A voltage regulator module, 24.6 mm wide, 6.4 mm high and 16 g, lies in a shallow tray on the base of a robot arm and has to be held down against knocks and pulls on its lead, say 20 N. Zero is the base's surface under the module's middle: the module's top is at 7.2 mm, the tray's walls reach 14.1 mm to each side and 7 mm up, its 0.8 mm floor runs out to 29 mm under this part, and 2.9 mm screws come up from below at 24 mm to each side. Along the module, 20 mm is free for it. Fifty a year, indoors, on a module that gets warm.

A bridge over the module does it, with its underside at 7.2 mm so that it rests on the module and not on the tray's walls. The opening is 40 mm wide and clears those walls by 6 mm a side.

The feet are 9 mm long and stand on the tray's floor, so the same two screws hold the tray. They turn into 2.5 mm pilot holes from below, and no screw heads show on top. In PLA I would make the holes 2.3 mm, but PETG takes a wider pilot.

Over the 40 mm span, 20 N makes 200 N mm. A section 13 mm wide and 3.8 mm thick takes that at 6.4 MPa. I print it in PETG lying on its side, so that the layers run along the bridge; printed upright, they would be pulled apart at the corners. PLA softens at about 55 to 60 °C, which a regulator under load can reach, and the bridge would then sag and loosen its hold; PETG stays stiff to about 70 °C. The tray touches the same module and has its floor clamped under these feet, so I ask its designer for PETG there too, in the same shape.

One top edge is rounded to 5 mm and there is a small nick in that end.

The model, in build123d:

```python
"""Regulator strap, printed in PETG because the regulator gets warm."""

from build123d import *

STRAP_PILOT = 2.5  # 2.9 tapping screws; PETG takes a wider pilot than PLA
REG_H = 6.4
SEAT_T = 0.8
STRAP_L, STRAP_H, STRAP_FOOT, STRAP_NOSE, STRAP_WAIST, STRAP_PITCH = 58, 11, 9, 5, 1.4, 48
REG_STRAP_W = 13
CUT = Mode.SUBTRACT
UP = (0, 0, 1)
DOWN = (0, 0, -1)
STANDING = (Align.CENTER, Align.CENTER, Align.MIN)


def bosses(points, d, z0, z1, mode=Mode.ADD):
    with Locations(*[(x, y, min(z0, z1)) for x, y in points]):
        Cylinder(d / 2, abs(z1 - z0), align=STANDING, mode=mode)


def holes(points, d, z0, z1, lead_in=0):
    """Holes along z from their mouth at z0 to z1."""
    bosses(points, d, z0, z1, CUT)
    if lead_in:
        with Locations(*[Plane((x, y, z0), z_dir=UP if z1 > z0 else DOWN).location for x, y in points]):
            Cone(d / 2 + lead_in, d / 2, lead_in, align=STANDING, mode=CUT)


width = REG_STRAP_W
held = SEAT_T + REG_H

with BuildPart() as bridge:
    with BuildSketch(Plane.YZ) as side:
        with Locations((0, SEAT_T)):
            Rectangle(STRAP_L, STRAP_H - SEAT_T, align=(Align.CENTER, Align.MIN))
        fillet(side.vertices().group_by(Axis.Y)[-1].sort_by(Axis.X)[0], STRAP_NOSE)
        with Locations((-STRAP_L / 2, STRAP_H - STRAP_NOSE - STRAP_WAIST)):
            RegularPolygon(STRAP_WAIST, 4, mode=CUT)
        Rectangle(STRAP_L - 2 * STRAP_FOOT, held, align=(Align.CENTER, Align.MIN), mode=CUT)
    extrude(amount=width / 2, both=True)
    holes([(0, j * STRAP_PITCH / 2) for j in (-1, 1)], STRAP_PILOT, SEAT_T, STRAP_H - 2.6)

result = bridge.part
```
